This is the plug half of an outdoor 1000 V solar connector. Positions run along its axis from the face where the gland nut stops, x = 0, towards the mate.

- Mate's face meets a shoulder at x = 13. An 8.0 mm nose runs to x = 35.5, stepped to 9.2 mm for its first 4.5 mm. It enters an 8.1 mm bore with a 9.7 mm mouth, sealed by a 7 × 1.5 mm O-ring.
- Mate's slots, at ±y: 4.4 mm wide, 5.7 to 8.0 mm from the axis, with catch faces 7.5 mm in, leaning 15°. Hold 50 N; free by hand.
- Contact, from the rear: 5.4 mm across, x = 8.7 to 34.1, taking a 4.0 mm pin.
- Contact's spring sleeve: 7.5 mm free, front at x = 3.2; tangs within 7 mm to x = 8.5.
- Gland: M14 × 1.5 nut; seal flange 10 mm across, front at x = −6.5; clamp ring's collar at x = −9.5.
- −40 to +85 °C; 500,000 a year.

Springy latches and thin insulating walls in one piece call for a tough plastic: flame-retardant PA6, injection moulded. The two mould halves form the latches and the O-ring groove, a long core from the rear forms the stepped bore, and a short core from the front forms the flare at the nose's tip.

The groove is 7.4 mm across, which squeezes the O-ring by a fifth in the mouth and leaves 0.75 mm of wall over the bore. The bore narrows to 5.6 mm to guide the contact, and a 1.2 mm lip with a 4.2 mm hole stops it at the front.

Each latch arm is 12.4 mm long and 4 mm wide, tapering from 1.5 to 1.25 mm thick. Its barb stands 8.7 mm from the axis and so catches by 0.7 mm. The barb's face leans 15° to match the slot, so a pull draws it outwards. Without that lean, a pull acting outside the arm's root would swing the arm free. The tips narrow to 2.5 mm to find the slots.

CAD program (OpenSCAD, mm):

```openscad
// Nose housing.

$fn = 96;
eps = 0.01;

DRAFT = 1;
CORE_DRAFT = 0.6;
BODY_D = 18;
BODY_FLATS = 9;
SLEEVE_D = 12;
WAIST_D = 10;
COLLAR_L = 1.2;
WAIST_X = 6;
POCKET_Y = 7;
RIB = 1.5;
RAMP_W = 8.6;
RAMP_RISE = 2.5;
THREAD_D = 14;
THREAD_L = 9.5;
SEAT_D = 10.4;
SEAT_X = -6.5;
CRIMP_ROOM_D = 8.2;
CRIMP_ROOM_X = -2.5;
// the retaining sleeve's seat and the step that it stands on
CLIP_SEAT_D = 7.4;
CLIP_X = 3.2;
TANG_ROOM_D = 7;
// a contact's shoulder, and the bore that guides its body
CATCH_X = 8.7;
GUIDE_D = 5.6;
GUIDE_L = 6;
SHOULDER_X = 13;
NOSE_WAIST_END = 11;
NOSE_RAMP = 1.2;
NOSE_D = 8;
NOSE_L = 22.5;
NOSE_FLATS = 7.4;
STEP_D = 9.2;
STEP_L = 4.5;
NOSE_TIP = SHOULDER_X + NOSE_L;
ENTRY_D = 4.2;
ENTRY_LEAD = 0.25;
LIP_L = 1.2;
ORING_X = SHOULDER_X + 2.6;
GROOVE_D = 7.4;
GROOVE_W = 2;
ARM_Y = 5.95;
ARM_ROOT = 1.5;
ARM_T = 1.25;
ARM_W = 4;
ARM_L = 12.4;
ARM_LEAN = 0.75;
BARB_AT = 8;
BARB_H = 0.75;
BARB_CREST = 1.4;
ARM_TIP_W = 2.5;
HOOK = 15;  // barb and bridge lean alike, so that a pull draws the latch shut
CONTACT_EDGE = 0.3;
END_PLAY = 0.2;

// A round body along x, from [x, diameter] steps.
module turned(steps)
    rotate([0, 90, 0])
        rotate_extrude()
            polygon([
                [0, steps[0][0]],
                for (s = steps) [s[1] / 2, s[0]],
                [0, steps[len(steps) - 1][0]]
            ]);

// The wide end of a cored bore.
function drafted(d, length) = d + 2 * length * tan(CORE_DRAFT);

// A room that is cored from above and below, and opens both ways from the parting.
module pocket(x0, x1, y0, y1, web = 0) {
    height = BODY_D / 2;
    low = web * tan(DRAFT);
    high = (web + 2 * height) * tan(DRAFT);
    w = x1 - x0;
    d = y1 - y0;
    for (side = [0, 1])
        mirror([0, 0, side])
            translate([(x0 + x1) / 2, (y0 + y1) / 2, web / 2])
                linear_extrude(height, scale = [(w + high) / (w + low), (d + high) / (d + low)])
                    square([w + low, d + low], center = true);
}

// What is cut away around the waist and beside the flats.
module relief(length, waist_end, ramp) {
    low = SLEEVE_D / 2 - 2 * RAMP_RISE;
    high = SLEEVE_D / 2 + RAMP_RISE;
    cone = (BODY_D - WAIST_D) / (WAIST_X - COLLAR_L);
    difference() {
        union() {
            rotate([90, 0, 90])
                linear_extrude(length + eps)
                    difference() {
                        circle(BODY_D / 2 + 0.5);
                        square([2 * BODY_D, BODY_FLATS], center = true);
                        circle(SLEEVE_D / 2);
                    }
            pocket(1, waist_end, -POCKET_Y, POCKET_Y, RIB);
            // ramps from the waist up to the sleeve
            for (side = [0, 1])
                mirror([0, 0, side])
                    rotate([90, 0, 0])
                        linear_extrude(RAMP_W, center = true)
                            polygon([
                                [waist_end - ramp, low],
                                [waist_end + 2 * ramp, high],
                                [waist_end - ramp, high]
                            ]);
        }
        turned([
            [-1, BODY_D + cone * (COLLAR_L + 1)],
            [WAIST_X, WAIST_D],
            [length + 1, WAIST_D]
        ]);
    }
}

// Threaded stub, collar, waist between two side walls, and the flatted body in front.
module housing_body(length, waist_end, ramp)
    difference() {
        turned([
            [-THREAD_L, THREAD_D - 1],
            [0.5 - THREAD_L, THREAD_D],
            [0, THREAD_D],
            [0, BODY_D - 0.6],
            [0.3, BODY_D],
            [length, BODY_D]
        ]);
        relief(length, waist_end, ramp);
    }

// Seal seat, crimp room, and the retaining sleeve's seat and room.
gland_bore = [
    [-THREAD_L, SEAT_D + 0.1],
    [SEAT_X, SEAT_D],
    [SEAT_X, drafted(CRIMP_ROOM_D, CRIMP_ROOM_X - SEAT_X)],
    [CRIMP_ROOM_X, CRIMP_ROOM_D],
    [CRIMP_ROOM_X + 1, CLIP_SEAT_D],
    [CLIP_X, CLIP_SEAT_D],
    [CLIP_X, TANG_ROOM_D],
    [CATCH_X - END_PLAY, TANG_ROOM_D - 0.4]
];

module nose_bore() {
    guide = CATCH_X + CONTACT_EDGE;
    lip = NOSE_TIP - LIP_L;
    turned(concat(
        [[-THREAD_L - eps, SEAT_D + 0.1]],
        gland_bore,
        [
            [guide, drafted(GUIDE_D, lip - GUIDE_L - guide)],
            [lip - GUIDE_L, GUIDE_D],
            [lip, GUIDE_D],
            [lip, ENTRY_D],
            [NOSE_TIP - ENTRY_LEAD, ENTRY_D],
            [NOSE_TIP, ENTRY_D + 2 * ENTRY_LEAD],
            [NOSE_TIP + eps, ENTRY_D + 2 * ENTRY_LEAD]
        ]
    ));
}

groove = ORING_X - GROOVE_W / 2;
step = SHOULDER_X + STEP_L;
barb = SHOULDER_X + BARB_AT;
root = SHOULDER_X - 0.2;
tip = SHOULDER_X + ARM_L;
back = ARM_Y + ARM_LEAN + ARM_T;

// latch arm with its barb
module arm()
    difference() {
        linear_extrude(ARM_W, center = true)
            polygon([
                [root, ARM_Y],
                [barb, ARM_Y + ARM_LEAN],
                [tip, back - 0.85],
                [tip, back - 0.25],
                [barb + BARB_CREST, back + BARB_H],
                [barb - BARB_H * tan(HOOK), back + BARB_H],
                [barb, back],
                [SHOULDER_X + 0.5, ARM_Y + ARM_ROOT],
                [root, ARM_Y + ARM_ROOT + 0.4]
            ]);
        // its tip narrows, to find the slot
        for (side = [0, 1])
            mirror([0, 0, side])
                rotate([90, 0, 0])
                    linear_extrude(2 * BODY_D, center = true)
                        polygon([
                            [barb + BARB_CREST, ARM_W / 2],
                            [tip, ARM_TIP_W / 2],
                            [tip + 1, ARM_TIP_W / 2],
                            [tip + 1, ARM_W / 2 + 1],
                            [barb + BARB_CREST, ARM_W / 2 + 1]
                        ]);
    }

// Round nose with a flat on either side.
module nose()
    difference() {
        turned([
            [step - 0.2, NOSE_D],
            [NOSE_TIP - 0.4, NOSE_D],
            [NOSE_TIP, NOSE_D - 0.6]
        ]);
        for (side = [0, 1])
            mirror([0, side, 0])
                translate([step - 1, NOSE_FLATS / 2, -NOSE_D / 2])
                    cube([NOSE_L, 1, NOSE_D]);
    }

difference() {
    union() {
        difference() {
            housing_body(SHOULDER_X, NOSE_WAIST_END, NOSE_RAMP);
            pocket(SHOULDER_X, NOSE_TIP, -BODY_D, BODY_D);  // draft on the shoulder
        }
        nose();
        turned([
            [root, STEP_D],
            [groove, STEP_D],
            [groove, GROOVE_D],
            [groove + GROOVE_W, GROOVE_D],
            [groove + GROOVE_W, STEP_D],
            [step - 0.2, STEP_D],
            [step, STEP_D - 0.4]
        ]);
        for (a = [0, 180])
            rotate([a, 0, 0])
                arm();
    }
    nose_bore();
}
```
